Where a square plug meets a round socket, water must stay out (IP65). Please design the seal between them.

Socket side: a flat face made of a 26 mm disc and, flush with it, a twelve-sided ring with a 26.2 mm hole that is flat out to at least 15.5 mm from the axis. Plug side: a hood with a rim 28 mm square, whose mouth is 24.4 mm square with corners R6; a nylon plate fills the mouth.

One M3 screw in the centre draws the two together with about 670 N. Four blades, 0.8 mm thick, cross the joint with their middles 9 mm from the axis, at right angles to each other: three are 4.8 mm wide, one 6.3 mm. The plug is taken off now and then, and the seal is used again. Oil mist is likely; -10 to 65 °C. Yearly need: 20,000.

One flat sheet can bridge the gap between disc and ring and seal along the hood's rim, so there is no groove to mould. I use nitrile for the oil, at 40 Shore A because one small screw has to squeeze it: 670 N on about 680 mm² is 1 MPa. I count on 2 mm closing to about 1.6, to be tested.

The outline is 27.5 mm square, 0.25 mm inside the rim all round. Squeezed to 1.6 mm it still sticks out a little, as rubber keeps its volume: even the 3.15 mm strip beside each slot grows 0.8 mm wider, about 0.4 mm of it outward, which is 0.15 mm past the rim. Between the slots it is more. That does not weaken the seal. Its corners overhang the ring, but the mouth's rounded corners reach only 14.8 mm from the axis, so the seal is backed all round.

The blades pass through slots 3.2 mm wide and 0.5 mm longer than each blade. That gives the rubber 1.2 mm on each side to bulge into without dragging on the blade. Between slot and edge 3.15 mm remains, which a steel-rule die cuts cleanly. The screw has a 3.2 mm hole.

The part in FreeCAD (millimetres):

```python
"""Plug gasket."""

import FreeCAD as App
import Part
from FreeCAD import Vector

BLADE_R = 9
BLADE_W = 4.8
EARTH_W = 6.3
POLES = [(0, BLADE_W), (180, BLADE_W), (90, BLADE_W), (270, EARTH_W)]  # 1, 2, 3, earth
MAT_W = 27.5
MAT_T = 2


def rounded_block(length, width, radius):
    block = Part.makeBox(length, width, MAT_T, Vector(-length / 2, -width / 2, 0))
    corners = [e for e in block.Edges if e.BoundBox.ZLength > MAT_T / 2]
    return block.makeFillet(radius, corners)


def pole_slots(across):
    slots = []
    for angle, width in POLES:
        slot = rounded_block(across, width + 0.5, across / 4)
        slot = slot.translated(Vector(BLADE_R, 0, 0))
        slots.append(slot.rotated(Vector(0, 0, 0), Vector(0, 0, 1), angle))
    return slots


gasket = rounded_block(MAT_W, MAT_W, 1.5)
gasket = gasket.cut(Part.makeCylinder(1.6, MAT_T))
for slot in pole_slots(3.2):
    gasket = gasket.cut(slot)

result = gasket
Part.show(result)
```
